The cover closes the gearbox of a splash-proof servo (50,000 a year) and hangs it in a panel with a 41 x 20.5 mm opening and M4 screws on 48 x 10. From its seat on a 20 x 40 case, centred, the panel's face lies 4.1 up; a 10 x 2.5 bearing starts 10.6 up at y = 10, under a shaft seal of 5 x 1 at 14 and a 5.9 output; two 4 mm pin bushes start 10.45 up at y = -0.85 and -10.05; a gear deck's rim, 17.64 x 37.64 with 0.6° of taper, enters from below to 3.4; and four 1.8 screws rise at ±8.1, ±18.1. A gasket of 0.6 x 0.68 cord lies round the deck's rim, which is open toward +x from y = -8.9 to 7.2, and a label of 15 x 18.5 x 0.2 goes on the roof. At stall it takes 1.96 N·m into the panel and about 200 N sideways at the bearing and at the middle bush, and the gears bind if the bushes stray more than 0.025 from their places.

Tabs, bearing seat, bosses and seal bore belong in one piece, so it is moulded, in glass-filled nylon for stiffness. The mould parts under the tabs, and walls draft both ways from there.

The tabs are 2.5 thick and span 55, with 4.4 holes and a gusset at each root. Walls are 1.2. Bosses for bearing and bushes hang from the roof and are tied by 0.8 ribs against the 200 N. Moulding alone would not hold the bushes' places, so their 3.96 seats are cored small and milled from the bearing's seat.

The bearing pocket is 2.7 deep, which gives 0.2 of end float. The seal bore of 6.65 squeezes the 1 mm ring by 17%. At the lower edge a 0.4 rim lands on the case and leaves a rebate 0.5 high for a gasket. The screws form their threads in 1.55 pilots, with a cone to start them.

CAD program (build123d, mm):

```python
"""Top cover, with its origin on its seat on the case.

Names that end in _Z are heights above the servo's underside, which lies 28 below that seat.
"""

from collections import namedtuple
from math import cos, radians, sin
from build123d import *

WIDTH, LENGTH, CORNER_R = 20, 40, 1.5  # the length is the standard servo body's
SHELL_Z, SHELL_H = 6, 22
SEAM_Z = SHELL_Z + SHELL_H
WALL = 1.2  # mouldings
DRAFT, SHOW_DRAFT = 0.6, 1
EDGE_R = 0.4
ROOT_R = 0.35  # inside corners of the mouldings
FIT = 0.05  # play of a small moulded seat
SCREW_X, SCREW_Y = 8.1, 18.1
SCREWS = [(sx * SCREW_X, sy * SCREW_Y) for sy in (-1, 1) for sx in (-1, 1)]
SCREW_HOLE, SCREW_PILOT = 2, 1.55
CORNER_POST_R = 1.9
RIM = 0.4
REBATE = 0.5
PIN_CENTRES, OUTPUT_CENTRES = 9.2, 10.85  # of the shifted teeth
OUTPUT_Y = 10
CENTRE_Y = OUTPUT_Y - OUTPUT_CENTRES
MOTOR_Y = CENTRE_Y - PIN_CENTRES
BUSH_L = 2
BUSH_SEAT = 3.96
BUSH_BOSS_D = 6.2
END_FLOAT = 0.2  # each gear lies on its thrust face and can rise so far
GEAR_1_Z = 26.05
PINION_1_L = 2.9
PINION_3_L = 9.3
PINION_3_Z = GEAR_1_Z + PINION_1_L
COVER_BUSH_Z = PINION_3_Z + PINION_3_L + END_FLOAT
LEAD_IN = 0.3
Bearing = namedtuple("Bearing", "bore outside width ring")
UPPER_BEARING = Bearing(6, 10, 2.5, 0.5)
UPPER_BEARING_Z = 38.6
RELIEF, RING_LAND = 0.1, 0.5  # a shoulder touches one ring only
SEAL_BORE = 6.65
LIP_D = 6.2
LIP_Z = 42.5
TAB_Z, TAB_T, TAB_W, TAB_SPAN, TAB_R, TAB_EDGE_R, TAB_DRAFT = 32.1, 2.5, 19, 55, 2, 0.5, 2
MOUNT_D, MOUNT_PITCH = 4.4, (10, 48)
GUSSET_W, GUSSET_H, GUSSET_L, GUSSET_R, GUSSET_DRAFT = 1.8, 2, 6.5, 0.3, 5
PANEL_W, PANEL_T = 16, 0.06  # the witness of the mould's core under each tab
SHOULDER_Z = 39.6
CROWN_W, CROWN_L, CROWN_R, CROWN_DRAFT, CROWN_Z = 17.9, 36, 3, 11, 42.1
RAMP_Y, RAMP_ANGLE = 3, 2  # the crown falls from here toward the motor end
BOSS_D, BOSS_Z, BOSS_DRAFT, BOSS_R = 11.8, 43, 30, 1
LABEL_W, LABEL_L, LABEL_R, LABEL_T, LABEL_GAP, LABEL_FROM_RAMP = 15, 18.5, 1.5, 0.2, 0.15, 10.3
RIB_T, RIB_SET_BACK, HOLD_DOWN_X, HOLD_DOWN_YS = 0.8, 0.3, 7.9, (-12.5, 14.4)
GUIDE_T, GUIDE_Z, GUIDE_YS = 0.8, 27.6, (-3.6, 1.9)
LEDGE_W = 1.2
SPIGOT_Z = 31.4
POCKET_WALL = 1
ROOM_W, ROOM_L = WIDTH - 2 * WALL, LENGTH - 2 * WALL
BASE = (Align.CENTER, Align.CENTER, Align.MIN)


def level(z):
    return Plane.XY.offset(z)


def plate(z, width, length, radius=0, at=((0, 0),)):
    """Rectangles, with or without round corners."""
    with BuildSketch(level(z)) as s:
        with Locations(*at):
            RectangleRounded(width, length, radius) if radius else Rectangle(width, length)
    return s.sketch


def disc(z, d, at=((0, 0),)):
    with BuildSketch(level(z)) as s:
        with Locations(*at):
            Circle(d / 2)
    return s.sketch


def case_outline(z, inset=0):
    return plate(z, WIDTH - 2 * inset, LENGTH - 2 * inset, max(CORNER_R - inset, 0.3))


def between_corners(z, width, length, radius, blend=EDGE_R + 0.1):
    """A rectangle that gives way to the four screws."""
    with BuildSketch(level(z)) as s:
        Rectangle(width, length)
        with Locations(*SCREWS):
            Circle(radius, mode=Mode.SUBTRACT)
        fillet(s.vertices(), blend)
    return s.sketch


def wall_ribs(z, tip_x, thickness, ys, sides=(-1, 1)):
    """Ribs that stand in from the long walls to tip_x."""
    depth = WIDTH / 2 - tip_x
    return plate(z, depth, thickness, thickness / 3, [(side * (tip_x + depth / 2), y) for side in sides for y in ys])


def half_section(points):
    """A section (radius, z) to turn about z."""
    with BuildSketch(Plane.XZ) as s:
        Polygon(*points, align=None)
    return s.sketch


def ramp(drop=0):
    """The sloping face of the crown, in the top cover's coordinates."""
    normal = (0, -sin(radians(RAMP_ANGLE)), cos(radians(RAMP_ANGLE)))
    return Plane((0, RAMP_Y, CROWN_Z - SEAM_Z - drop), x_dir=(1, 0, 0), z_dir=normal)


def top_edges(part):
    return part.faces().sort_by(Axis.Z)[-1].outer_wire().edges()


def lead_in_hole(d, depth):
    """A hole that rises from z = 0, with a lead-in at its mouth."""
    with BuildPart() as p:
        revolve(half_section([(0, 0), (d / 2 + 0.6 * LEAD_IN, 0), (d / 2, LEAD_IN), (d / 2, depth), (0, depth)]), Axis.Z)
    return p.part


def crown_body(inset=0):
    """The raised deck over the gears; with an inset, the room under it."""
    foot = SHOULDER_Z - SEAM_Z - inset
    with BuildPart() as p:
        extrude(plate(foot, CROWN_W - 2 * inset, CROWN_L - 2 * inset, CROWN_R - inset), CROWN_Z - SHOULDER_Z, taper=CROWN_DRAFT)
        split(bisect_by=ramp(inset), keep=Keep.BOTTOM)
        upper = p.edges().filter_by(lambda e: e.bounding_box().min.Z > foot + 1)
        crease = upper.sort_by_distance((0, RAMP_Y, CROWN_Z - SEAM_Z))[0]
        fillet([e for e in upper if e != crease], EDGE_R)
    return p.part


def gusset_body():
    """The rib on the tab at +y."""
    foot = TAB_Z + TAB_T - SEAM_Z
    slope = Plane((0, LENGTH / 2, foot + GUSSET_H), x_dir=(1, 0, 0), z_dir=(0, GUSSET_H, GUSSET_L))
    with BuildPart() as p:
        extrude(plate(foot - EDGE_R, GUSSET_W, GUSSET_L + WALL, at=[(0, (LENGTH + GUSSET_L - EDGE_R) / 2)]), 2 * GUSSET_H, taper=GUSSET_DRAFT)
        split(bisect_by=slope, keep=Keep.BOTTOM)
        fillet([e for e in top_edges(p) if e.length > GUSSET_L], GUSSET_R)
    return p.part


tab, shoulder, top = TAB_Z - SEAM_Z, SHOULDER_Z - SEAM_Z, CROWN_Z - SEAM_Z
roof, seat, bush = shoulder - WALL, UPPER_BEARING_Z - SEAM_Z, COVER_BUSH_Z - SEAM_Z
output, pins = [(0, OUTPUT_Y)], [(0, CENTRE_Y), (0, MOTOR_Y)]
with BuildPart() as tabs:
    extrude(plate(tab, TAB_W, TAB_SPAN, TAB_R), TAB_T, taper=TAB_DRAFT)
    fillet(top_edges(tabs), TAB_EDGE_R)
with BuildPart() as boss:
    extrude(disc(top, BOSS_D, output), BOSS_Z - CROWN_Z, taper=BOSS_DRAFT)
    fillet(top_edges(boss), BOSS_R)
with BuildPart() as room:
    extrude(between_corners(REBATE, ROOM_W, ROOM_L, CORNER_POST_R), roof - REBATE)
    draft(room.faces().sort_by(Axis.Z)[1:-1], level(REBATE), DRAFT)
    fillet(top_edges(room), ROOT_R)
    add(crown_body(WALL))
    # Ribs on the side walls hold the gear deck down by its rim; two more carry the gasket's guides
    extrude(wall_ribs(top, HOLD_DOWN_X, POCKET_WALL, HOLD_DOWN_YS), SPIGOT_Z - CROWN_Z, taper=DRAFT, mode=Mode.SUBTRACT)
    extrude(wall_ribs(top, HOLD_DOWN_X - 2 * FIT, LEDGE_W, GUIDE_YS, [1]), REBATE - top, taper=DRAFT, mode=Mode.SUBTRACT)
    # Bosses for the bearing and the two bushes hang from the roof, tied by ribs
    extrude(disc(top, UPPER_BEARING.outside + 2 * WALL, output), seat - top, taper=DRAFT, mode=Mode.SUBTRACT)
    extrude(disc(top, BUSH_BOSS_D, pins), seat - top, taper=DRAFT, mode=Mode.SUBTRACT)
    extrude(plate(top, RIB_T, CROWN_L), seat + RIB_SET_BACK - top, mode=Mode.SUBTRACT)
    extrude(plate(top, CROWN_W, RIB_T, at=[*output, *pins]), seat + RIB_SET_BACK - top, mode=Mode.SUBTRACT)
with BuildPart() as guides:
    extrude(plate(REBATE, GUIDE_T, GUIDE_T, at=[((ROOM_W - GUIDE_T) / 2, y) for y in GUIDE_YS]), GUIDE_Z - SEAM_Z - REBATE)
    chamfer(guides.edges().filter_by(Axis.Y).group_by(Axis.Z)[0].group_by(Axis.X)[-1], LEAD_IN)
with BuildPart() as p:
    # Walls, drafted both ways from the parting under the tabs
    extrude(case_outline(tab), shoulder - tab, taper=SHOW_DRAFT)
    fillet(top_edges(p), EDGE_R)
    extrude(case_outline(tab), -tab, taper=DRAFT)
    extrude(plate(tab, PANEL_W, LENGTH + 2 * PANEL_T), -tab, taper=DRAFT)
    add([crown_body(), boss.part, tabs.part])
    with PolarLocations(0, 2):
        add(gusset_body())
    with BuildSketch(level(tab + TAB_T)):
        with GridLocations(*MOUNT_PITCH, 2, 2):
            Circle(MOUNT_D / 2)
    extrude(amount=-TAB_T, taper=SHOW_DRAFT, mode=Mode.SUBTRACT)
    with BuildSketch(ramp(LABEL_T)):
        with Locations((0, -LABEL_FROM_RAMP)):
            RectangleRounded(LABEL_W + 2 * LABEL_GAP, LABEL_L + 2 * LABEL_GAP, LABEL_R + LABEL_GAP)
    extrude(amount=WALL, dir=(0, 0, 1), mode=Mode.SUBTRACT)
    # Inside: room, gasket rebate, screw pilots and bush seats
    add(room.part, mode=Mode.SUBTRACT)
    extrude(case_outline(0, RIM), REBATE, mode=Mode.SUBTRACT)
    add(guides.part)  # they back the gasket where the deck's rim is open
    extrude(disc(REBATE, SCREW_PILOT, SCREWS), roof - REBATE, taper=DRAFT, mode=Mode.SUBTRACT)
    with Locations(*[(x, y, REBATE) for x, y in SCREWS]):
        Cone(SCREW_HOLE / 2, SCREW_PILOT / 2 - FIT, 2 * LEAD_IN, align=BASE, mode=Mode.SUBTRACT)
    with Locations(*[(x, y, seat) for x, y in pins]):
        add(lead_in_hole(BUSH_SEAT, bush + BUSH_L - seat), mode=Mode.SUBTRACT)
    # Bearing pocket, seal bore and lip
    pocket = UPPER_BEARING.width + END_FLOAT
    with Locations((0, OUTPUT_Y, seat)):
        add(lead_in_hole(UPPER_BEARING.outside, pocket), mode=Mode.SUBTRACT)
        Cylinder(UPPER_BEARING.outside / 2 - RING_LAND, pocket + RELIEF, align=BASE, mode=Mode.SUBTRACT)
        Cylinder(LIP_D / 2, BOSS_Z - UPPER_BEARING_Z, align=BASE, mode=Mode.SUBTRACT)
    with Locations((0, OUTPUT_Y, seat + pocket)):
        add(lead_in_hole(SEAL_BORE, LIP_Z - UPPER_BEARING_Z - pocket), mode=Mode.SUBTRACT)

result = p.part
```
